- Sliding surface between a height-adjustable plate and one of its two upright posts, on a laboratory mixer.
- The post is polished stainless steel, 25 mm across.
- Datum: the lower end of an aluminium sleeve's bore, 28.5 mm across and 43 mm deep, closed above by a lip with a 26 mm hole. A plate with a 26 mm hole closes it below.
- An M6 clamp stud comes through the sleeve from one side, 22.5 mm up, and presses on the post with up to 1,250 N.
- The plate weighs 18 N. Users lift it with one hand at its front edge, 95 mm from the posts' axes; while both posts guide it, it must not jam.
- Wiped with 70% ethanol; no oil or grease near samples.
- 1,200 a year.

Lifting off centre tilts the sleeve until it bears on its two ends. It jams when 2 × friction × 95 / 42 reaches 1, so friction has to stay below 0.22 without grease. PTFE on polished steel, at about 0.08, gives 0.36. It also ignores ethanol.

The liner is turned and bored from PTFE tube in one chucking. It fills the full 43 mm, because length is what resists tilting, and is shut in between the lip and the plate. The outside is 0.06 mm over the sleeve's bore, a light press that stops it turning. The bore is turned to 25.2 mm; pressed in, the thin wall closes it by about the same 0.06 mm, to 25.14 mm, which leaves 0.14 mm on the post.

A 7 mm hole on one side lets the stud pass and bear on the post itself; PTFE under its tip would creep. The far wall takes the reaction over the whole length, on average 1,250 / (25 × 43) = 1.2 MPa. Chamfers of 0.5 mm at the ends lead the post in.

The model, in FreeCAD:

```python
"""Liner."""

import FreeCAD as App
import Part
from FreeCAD import Vector

EDGE = 0.5  # chamfer at both ends, outside and in the bore
SLEEVE_H = 45
LINER_SEAT, LINER_FIT, LINER_BORE, LINER_H, LINER_HOLE = 28.5, 0.06, 25.2, 43, 7  # under the sleeve's lip


def turned(profile):
    """Revolves (radius, height) points about the Z axis."""
    points = [Vector(x, 0, z) for x, z in profile]
    section = Part.Face(Part.makePolygon(points + points[:1]))
    return section.revolve(Vector(0, 0, 0), Vector(0, 0, 1), 360)


def rod_profile(d, h):
    return [(d / 2 - EDGE, 0), (d / 2, EDGE), (d / 2, h - EDGE), (d / 2 - EDGE, h)]


r = LINER_BORE / 2
liner = turned([*rod_profile(LINER_SEAT + LINER_FIT, LINER_H), (r + EDGE, LINER_H), (r, LINER_H - EDGE), (r, EDGE), (r + EDGE, 0)])
hole = Part.makeCylinder(LINER_HOLE / 2, LINER_SEAT, Vector(0, 0, SLEEVE_H / 2), Vector(1, 0, 0))

result = liner.cut(hole)
Part.show(result)
```
